The cap closes the top of an outrunner motor's shell and drives the propeller, anticlockwise seen from above. Datum: the plane where it rests on the shell's steel ring.

- Ring: 16 mm bore, 17.6 mm outside, below the datum.
- Twelve magnets inside the ring, each 24 degrees wide, evenly spaced, with their tops at −0.9 mm. The cap should space them.
- Winding: reaches −0.2 mm, out to a radius of 6.1 mm.
- Shaft: 2.02 mm, from 2 to 5.8 mm up, above a 3 mm collar that ends at 2 mm.
- Propeller: bore 5.1 mm, 6.5 mm high, its underside at 3.6 mm.
- Nut: flanged M5 × 0.8 lock nut, right-hand, 6.4 mm high.

Peak torque is 34 mN m, thrust 2 N, speed up to 37,700 rpm. Weight counts. 6,000 a year.

Shaft bore, ring seat and propeller stud must run true to each other at 37,700 rpm, so all three are turned on one piece of 6061-T6. Drag on an anticlockwise propeller tightens a right-hand nut.

The stud is 5 mm across and 13.7 mm long. Its lower 4.2 mm is plain and centres the propeller. A 3.9 mm relief follows, and the thread starts 0.8 mm below the hub's top, so the nut can clamp. The shaft's bore ends below the relief, which leaves that neck solid.

The lock nut sets the stud's length. The nut's top, where its nylon insert sits, is at 16.5 mm; the stud's full thread ends at 16.7 mm and its tip at 17.3 mm, so the whole insert is gripped. A stud of 12.3 mm would save 0.07 g, but its full thread would end 1.2 mm below the nut's top, and the nut could work loose when the motor brakes.

A 15.98 mm spigot centres the steel ring. Twelve teeth, 0.8 mm high, continue it downward and leave gaps of 24.3 degrees for the magnets. Inside, the cap rises as a cone, well clear of the winding.

Six milled windows between 1.3 mm spokes save weight and open the winding to the air. The cap is anodised with the shaft's bore masked, to keep the press fit.

The model, in CadQuery:

```python
"""Bell cap CCW. Its stud has a right-hand thread."""

from math import asin, cos, degrees, radians, sin, tan
import cadquery as cq

CAN_D = 17.6
CAN_BORE = 16
MAGNETS = 12
MAGNET_ARC = 24
COMB_H, COMB_PLAY = 0.8, 0.3  # the cap's teeth space the magnets; play in degrees
CAP_RIM, CAP_CONE_TOP, CAP_SEAT, CAP_SEAT_D = 0.6, 3.3, 3.6, 9.2
CAP_SPIGOT, CAP_RECESS_D, CAP_CEILING, CAP_CEILING_D = 0.9, 14.8, 2, 8.6
CAP_WINDOWS, CAP_WINDOW_IN, CAP_WINDOW_OUT, CAP_SPOKE, CAP_WINDOW_R = 6, 4.7, 7.3, 1.3, 0.8
STUD_D = 5
STUD_L = 13.7  # brings full thread past the lock nut's top
STUD_PLAIN, STUD_RELIEF_D, STUD_RELIEF_W = 4.2, 3.9, 1.5
SHAFT_D = 2
SHAFT_BORE_DEPTH = 4.8
CLOSE_GLUE = 0.02


def polar(r, angle):
    return r * cos(radians(angle)), r * sin(radians(angle))


SPIGOT_R = (CAN_BORE - CLOSE_GLUE) / 2
COMB_END = -CAP_SPIGOT - COMB_H
STUD_TOP = CAP_SEAT + STUD_L
RELIEF_Z = CAP_SEAT + STUD_PLAIN
CAP_RECESS = [(CAP_RECESS_D / 2, COMB_END), (CAP_RECESS_D / 2, 0.2), (CAP_CEILING_D / 2, CAP_CEILING)]
CAP_OUTSIDE = [(STUD_D / 2 - 0.6, STUD_TOP), (STUD_D / 2, STUD_TOP - 0.6), (STUD_D / 2, CAP_SEAT), (CAP_SEAT_D / 2, CAP_SEAT),
               (CAP_SEAT_D / 2, CAP_CONE_TOP), (CAN_D / 2, CAP_RIM), (CAN_D / 2, 0)]
CAP_UNDERSIDE = [(SPIGOT_R, 0), (SPIGOT_R, COMB_END + 0.15), (SPIGOT_R - 0.15, COMB_END)]
CAP_DRILL = SHAFT_D - 0.2


def cap_window():
    """An opening between two spokes, about +x."""
    inner, outer = [
        polar(r, 180 / CAP_WINDOWS - degrees(asin(CAP_SPOKE / 2 / r))) for r in (CAP_WINDOW_IN, CAP_WINDOW_OUT)
    ]
    return (
        cq.Workplane("XY", origin=(0, 0, -CAP_SPIGOT))
        .moveTo(inner[0], -inner[1])
        .lineTo(outer[0], -outer[1])
        .threePointArc((CAP_WINDOW_OUT, 0), outer)
        .lineTo(*inner)
        .threePointArc((CAP_WINDOW_IN, 0), (inner[0], -inner[1]))
        .close()
        .extrude(CAP_SPIGOT + CAP_SEAT)
        .edges("|Z")
        .fillet(CAP_WINDOW_R)
    )


def magnet_seat():
    """The gap between two teeth of the cap's comb; it runs out on both sides of the spigot."""
    side = [polar(r, (MAGNET_ARC + COMB_PLAY) / 2) for r in (CAP_RECESS_D / 2 - 1, SPIGOT_R + 1.2)]
    return (
        cq.Workplane("XY", origin=(0, 0, COMB_END))
        .polyline(side + [(x, -y) for x, y in reversed(side)])
        .close()
        .extrude(COMB_H)
        .edges("|Z")
        .fillet(CAP_WINDOW_R)
    )


bore, floor = SHAFT_D / 2, CAP_CEILING + SHAFT_BORE_DEPTH
cap = (
    cq.Workplane("XZ")
    .polyline([(0, STUD_TOP), *CAP_OUTSIDE, *CAP_UNDERSIDE, *CAP_RECESS,
               (bore + 0.15, CAP_CEILING), (bore, CAP_CEILING + 0.15), (bore, floor - 0.6), (CAP_DRILL / 2, floor - 0.6),
               (CAP_DRILL / 2, floor), (0, floor + CAP_DRILL / 2 / tan(radians(70)))])
    .close()
    .revolve(360, (0, 0), (0, 1))
)
relief = (
    cq.Workplane("XY", origin=(0, 0, RELIEF_Z))
    .circle((STUD_D + 1) / 2)
    .circle(STUD_RELIEF_D / 2)
    .extrude(STUD_RELIEF_W)
)
cap = cap.cut(relief)

window = cap_window()
for i in range(CAP_WINDOWS):
    cap = cap.cut(window.rotate((0, 0, 0), (0, 0, 1), i * 360 / CAP_WINDOWS))

seat = magnet_seat()
for i in range(MAGNETS):
    cap = cap.cut(seat.rotate((0, 0, 0), (0, 0, 1), i * 360 / MAGNETS))

result = cap
```
